- White outer cover for a hospital robot's head: up from the front upright, back along a slope that carries a screen, then level over the top tray. Final gloss surface as delivered.
- Datum: x from the drive axle, z from the floor, mm.
- Lower seam at z 1,040, about 280 wide. The slope leans back 33 degrees from vertical through (207, 1,165).
- Through the slope, measured from that point: four 14 mm studs at (±62, ±36) and two cable ways at (±92, 0).
- Steel frame inside, top face at z 1,216: screws from below at x 76 and 106, y ±45.
- Inner cover below, its inner face at z 1,207: small screws at (58, ±42) and (103, ±117).
- On top: a 16 mm emergency button at x 113 and a 14 mm camera lens at x 76. Expect the button to be hit with 100 N.
- Quantity: 2,000 a year.

The skin bends twice, is crowned across and must arrive glossy, so it is moulded in PC-ABS with a 3 mm wall. It is drawn upward, and its sides taper by 1 degree to release.

The slope's holes lie across that direction. I run all six horizontally instead of square to the slope, so a single slide forms them. At 16 mm they still clear the 14 mm studs, which pass at an angle. The screen's foot hides them.

A slap on the emergency button is the real load. Four bosses stand 24 mm down to the steel frame, and two of them are at x 106, only 7 mm behind the button's centre line and 45 mm to either side. They pass the 100 N straight into the frame. Four thinner bosses take the inner cover's screws.

The walls of these eight bosses are 2.1 to 2.3 mm thick where they meet the 3 mm skin, 69 to 78% of it, and above about 60% a plain boss leaves a sink mark that gloss shows up. So the skin's inner face has a groove 0.9 mm deep and 2 mm wide round the root of each boss, and the core pins run 0.9 mm into the skin too. The thickest spot there is then about 2.8 mm, less than the skin itself.

Two of the inner cover's screws can't stay at (58, ±42). Bosses there would run into the skin's end wall, where the plastic would be about 4 mm thick, and the groove would break out through the gloss. I put these two bosses at (66, ±66), clear of the end wall and of the steel frame, and ask the inner cover's designer to move its two screw holes there too, 8 mm forward and 24 mm outward.

The button gets a 16.2 mm hole and the camera lens a 16 mm one, both in the level top, where the mould forms them without slides.

The part in build123d (millimetres):

```python
"""Head skin."""

import math
from functools import cache
from build123d import *

END_R = 1100
REAR, FRONT = -1, 1
WALL, GAP = 3, 0.3  # mouldings: wall, half a seam
CREASE = {REAR: (251, 98, 96, 239.5, 295), FRONT: (247, 140.3, 92, 239.5, 295)}
PARTING = {REAR: (229, 116, 82, 227, 307), FRONT: (215, 141.5, 72, 227, 307)}
HEAD_SEAM = 1040
SLOPE_ANGLE, HEAD_LEAN, HEAD_TAPER = 33, 2, 1
SLOPE = Plane((230, 0, 1180), x_dir=(0, 1, 0), z_dir=(math.cos(math.radians(SLOPE_ANGLE)), 0, math.sin(math.radians(SLOPE_ANGLE))))
HEAD_EDGE, HEAD_PARTING = (200, -74, 1204, 49, 60, 36), (215, -61, 1217, 43, 66, 42)
HEAD_CREASE, HEAD_CROWN = (247, -36, 1235, 52, 60, 34), (256, -27, 1243, 0, 69, 43)
TIP_START, TIP_HALF = 108, 42
OVERHANG_SCREWS = [(x, sy * y) for x, y in ((66, 66), (103, 117)) for sy in (-1, 1)]
GROOVE_DEEP = 0.9  # round the roots of the bosses, against sink marks in the gloss
STOP_X, STOP_HOLE, SKY_X, SKY_HOLE = 113, 16.2, 76, 16
HEAD_FRAME_T = 4
HEAD_FRAME_Z = 1212
BROW_SCREWS = [(x, sy * 45) for x in (76, 106) for sy in (-1, 1)]
STUDS, HEAD_WAYS = [(sx * 62, sy * 36) for sx in (-1, 1) for sy in (-1, 1)], [(-92, 0), (92, 0)]
PILOT = {2.9: 2.3, 3.5: 2.8}  # holes for thread-forming screws


def tan(degrees):
    return math.tan(math.radians(degrees))


def toward(at, way):
    return Plane(at, z_dir=way)


def peg(plane, d, long, draft=0.5):
    """A drafted round boss or core pin: d across at the plane, growing along its normal."""
    return Solid.make_cone(d / 2, d / 2 + long * tan(draft), long, plane) if draft else Solid.make_cylinder(d / 2, long, plane)


def swept(rails):
    """A solid that is symmetric about y = 0, ruled from rail to rail. A rail is a list of runs: two points a line, three an arc, more a spline."""
    def edge(run):
        return Edge.make_line(*run) if len(run) == 2 else Edge.make_three_point_arc(*run) if len(run) == 3 else Edge.make_spline(run, parameters=list(range(len(run))))

    def flip(p):
        return Vector(p.X, -p.Y, p.Z)

    def between(a, b):
        normal = (a[-1] - a[0]).cross(b[0] - a[0]).normalized()
        if all(abs(normal.dot(p - a[0])) < 1e-8 for p in a + b):
            return Face(Wire([edge(a), Edge.make_line(a[-1], b[-1]), edge(b), Edge.make_line(b[0], a[0])]))
        return Face.make_surface_from_curves(edge(a), edge(b))

    ring = rails + [[[flip(p) for p in run] for run in rail] for rail in rails[::-1]]
    faces = [between(a, b) for one, two in zip(ring, ring[1:] + ring[:1]) for a, b in zip(one, two)]
    faces += [Face(Wire.make_polygon([a[k][k], b[k][k], flip(b[k][k]), flip(a[k][k])])) for k in (0, -1) for a, b in zip(rails, rails[1:])]
    return Solid(Shell(faces)).fix()


def carried(a, b, factor):
    """The rail that lies factor times as far from a as b does."""
    return [[p + (q - p) * factor for p, q in zip(one, two)] for one, two in zip(a, b)]


def head_line(layer, start=HEAD_SEAM + GAP):
    """Up the upright, round the knee, up the slope and round the brow, as runs in y = 0."""
    x_up, level, z_top, _, knee_r, brow_r = layer
    on, along, up = SLOPE.from_local_coords((0, 0, level)), SLOPE.y_dir, Vector(-tan(HEAD_LEAN), 0, 1)
    foot = Vector(x_up, 0, HEAD_SEAM)
    knee, brow = foot + up * ((on - foot).dot(SLOPE.z_dir) / up.dot(SLOPE.z_dir)), on + along * ((z_top - on.Z) / along.Z)

    def bend(corner, a, b, r):
        turn = math.radians(a.get_angle(b))
        return [corner - a * r * math.tan(turn / 2), corner + (b - a).normalized() * r * (1 / math.cos(turn / 2) - 1), corner + b * r * math.tan(turn / 2)]

    one, two = bend(knee, up.normalized(), along, knee_r), bend(brow, along, Vector(-1, 0, 0), brow_r)
    return [[foot + up * (start - HEAD_SEAM), one[0]], one, [one[2], two[0]], two]


def head_rail(layer, half):
    runs = [[Vector(p.X, half - (p.Z - HEAD_SEAM) * tan(HEAD_TAPER), p.Z) for p in run] for run in head_line(layer)]
    last = runs[-1][-1]
    tip = [Vector(TIP_START - (TIP_START - layer[3]) * math.sin(k * math.pi / 16), TIP_HALF + (last.Y - TIP_HALF) * math.cos(k * math.pi / 16), last.Z) for k in range(9)]
    return runs + [[last, tip[0]], tip]


def deeper(layer, by, tip=0):
    return layer[0] + by, layer[1] + by, layer[2] + by, layer[3] + tip, layer[4] + by, layer[5] + by


@cache
def head_body(wall=0):
    """The white skin of the slope and overhang, solid; with a wall, the room under it."""
    runs = head_line(deeper(HEAD_CROWN, -wall), HEAD_SEAM - 20)
    path = Wire([Edge.make_line(*r) if len(r) == 2 else Edge.make_three_point_arc(*r) for r in runs + [[runs[-1][-1], Vector(-20, 0, runs[-1][-1].Z)]]])
    across = Plane(runs[0][0], x_dir=(0, 1, 0), z_dir=runs[0][1] - runs[0][0])
    sag = END_R - math.sqrt(END_R ** 2 - 150 ** 2)
    a, m, b, c, d = (across.from_local_coords(p) for p in ((-150, sag), (0, 0), (150, sag), (150, 40), (-150, 40)))
    crown = Solid.sweep(Face(Wire([Edge.make_three_point_arc(a, m, b), Edge.make_line(b, c), Edge.make_line(c, d), Edge.make_line(d, a)])), path)
    inside = head_line(deeper(HEAD_CROWN, -wall - 25), HEAD_SEAM - 20)
    core = [Edge.make_line(*r) if len(r) == 2 else Edge.make_three_point_arc(*r) for r in inside]
    corners = [inside[-1][-1], Vector(-20, 0, inside[-1][-1].Z), Vector(-20, 0, inside[0][0].Z), inside[0][0]]
    crown += Solid.extrude(Face(Wire(core + [Edge.make_line(p, q) for p, q in zip(corners, corners[1:])])).moved(Pos(0, -149, 0)), (0, 298, 0))
    parting = head_rail(deeper(HEAD_PARTING, 0, 1.1 * wall), PARTING[FRONT][1] - wall)
    crease = head_rail(deeper(HEAD_CREASE, 0, 1.1 * wall), CREASE[FRONT][1] - wall)
    return crown & swept([carried(parting, crease, -0.1) if wall else parting, carried(parting, crease, 1.6)])


def cut(*solids):
    add(list(solids), mode=Mode.SUBTRACT)


def bore(planes, d, deep):
    """Plain holes that start at each plane and run along its normal."""
    cut(*[peg(plane, d, deep, 0) for plane in planes])


def bosses(planes, screw, long, within, short_of, cored=None):
    """Cored bosses for thread-forming screws, from their seats to the wall behind them."""
    add([peg(plane, 1.9 * screw, long) & within for plane in planes])
    cut(*[peg(plane, PILOT[screw], cored or long, -0.5) & short_of for plane in planes])


def on_slope(y, s, level, way=1):
    return Plane(SLOPE.from_local_coords((y, s, level)), x_dir=(0, 1, 0), z_dir=SLOPE.z_dir * way)


def head_ways(long=20):
    """Holes under the screen's pedestal for its studs and leads"""
    return [peg(toward(on_slope(y, s, HEAD_CROWN[1] - WALL / 2 - y * y / 2 / END_R).origin, (1, 0, 0)).offset(-10), 16, long, 0) for y, s in STUDS + HEAD_WAYS]


def overhang_cups():
    """On the underside of the overhang, looking into it."""
    return [Plane((x, y, HEAD_EDGE[2])) for x, y in OVERHANG_SCREWS]


def under_top(deep):
    """All that lies under the level top, to that depth into the skin from its crowned inner face."""
    return peg(toward((0, 0, HEAD_CROWN[2] - WALL + deep - END_R), (1, 0, 0)), 2 * END_R, 200, 0)


with BuildPart() as skin:
    add(head_body())
    cut(head_body(WALL))
    top = HEAD_CROWN[2] - WALL
    brow_seats, overhang_seats = [Plane((x, y, HEAD_FRAME_Z + HEAD_FRAME_T)) for x, y in BROW_SCREWS], [plane.offset(WALL) for plane in overhang_cups()]
    for seats, screw in ((brow_seats, 3.5), (overhang_seats, 2.9)):
        cut(*[peg(seat, 1.9 * screw + 5, 40, -0.5) & under_top(GROOVE_DEEP) for seat in seats])  # leaves a groove 2 wide round each root
        bosses(seats, screw, 40, under_top(WALL / 2), under_top(GROOVE_DEEP))
    bore([Plane((STOP_X, 0, top - 3))], STOP_HOLE, 10)
    bore([Plane((SKY_X, 0, top - 3))], SKY_HOLE, 10)  # ceiling camera
    cut(*head_ways())

result = skin.part
```
